Behind a lance feeder, a rubber safety hose of 33 mm bore and 40 mm outside has to be joined to a socket, and this is the fitting between them, 120 a year, for wet outdoor use. With the socket's rear face as zero, the socket is 50 mm across and has an M45 x 1.5 internal thread 13 mm deep; the hose is held by a crimped ferrule 43 mm across and 30 mm long. Lances with fittings up to 20 mm are pushed through from the hose and drawn back, so no edge may catch or scrape them. At the end of a stroke the lance's stopper pushes the hose toward the fitting with 200 N, and the joint is tightened with a 5 mm pin spanner.

The fitting has a thread at one end and a barb at the other, both round, so it is turned from 6061 bar: thread and bore first, then cone and barb.

The threaded end is 12 mm long, 1 mm less than the socket's depth, so the 50 mm flange seats first. A 3 mm relief lets the thread run out, and leaves 9 mm of it. From the flange a cone falls to 43 mm, level with the ferrule.

The barb is 30 mm long, as the ferrule is. Its three ribs of 34 mm stretch the hose by 1 mm, with their steep sides against pull-off. The hose butts on the step behind them, which takes the 200 N at about 0.6 MPa.

The bore is 26 mm, 3 mm clear of the largest fitting all round. It flares to 29 mm in the barb's end and opens to 37.5 mm toward the socket. The flare's mouth lies 2 mm inside the hose's wall, where a sharp edge would scrape the lance, so this edge is rounded to 1 mm and polished. The rounding takes 0.9 mm of the barb's end face, which is 1 mm wide. A 5 mm hole in the cone takes the spanner's pin.

The model, in CadQuery:

```python
"""Hose tail."""

import cadquery as cq

HOOK_HOLE_D, HOOK_HOLE_DEPTH, HOOK_HOLE_Z = 5, 4, 6.5  # for the spanner's pin; the depth counts from the 50 mm diameter, which leaves 2.9 in the cone
SOCKET_D = 50
FINE_RELIEF = 3
TAIL_CONE = 14
HOSE_BORE = 33
BARB_L = 30
FERRULE_D = 43
BARB_D, RIB_ROOT_D, RIB_LAND, RIB_ZS = 34, 32.4, 2, (8, 15, 22)
FLARE_D, FLARE_L = 29, 10  # widens the barb's mouth for the lance
MOUTH_R = 1  # rounds the mouth's edge, which is then polished, so it can't scrape the lance; the end face is 1 wide
TAIL_THREAD = 45
TAIL_THREAD_L = 12
TAIL_BORE = 26
TAIL_RELIEF = 42.5  # root


def barb(start):
    """Corners of a hose barb with three ribs, from its root round its tip into the bore."""
    ribs = [corner for z in RIB_ZS for corner in ((RIB_ROOT_D, z - RIB_LAND), (RIB_ROOT_D, z), (BARB_D, z), (BARB_D, z + 1))]
    return [(d, start + z) for d, z in [(BARB_D, 0), (BARB_D, 2), *ribs, (HOSE_BORE - 2, BARB_L), (FLARE_D, BARB_L), (TAIL_BORE, BARB_L - FLARE_L)]]


root, wide = TAIL_RELIEF, FINE_RELIEF

# half of the turned piece, through corners (diameter, z)
corners = [
    (root - 5, -TAIL_THREAD_L),
    (TAIL_THREAD - 2, -TAIL_THREAD_L),
    (TAIL_THREAD, -TAIL_THREAD_L + 1),
    (TAIL_THREAD, -wide),
    (root, -wide),
    (root, 0),
    (SOCKET_D - 1, 0),
    (SOCKET_D, 0.5),
    (SOCKET_D, 3),
    (FERRULE_D, TAIL_CONE),
    *barb(TAIL_CONE),
    (TAIL_BORE, 12),
    (root - 5, 2),
]

part = (
    cq.Workplane("XZ")
    .polyline([(d / 2, z) for d, z in corners])
    .close()
    .revolve(360, (0, 0, 0), (0, 1, 0))
)
part = part.faces(">Z").edges(cq.selectors.RadiusNthSelector(0)).fillet(MOUTH_R)

hook_hole = (
    cq.Workplane("XZ", origin=(0, SOCKET_D / 2 - HOOK_HOLE_DEPTH, HOOK_HOLE_Z))
    .circle(HOOK_HOLE_D / 2)
    .extrude(-SOCKET_D)
)

result = part.cut(hook_hole)
```
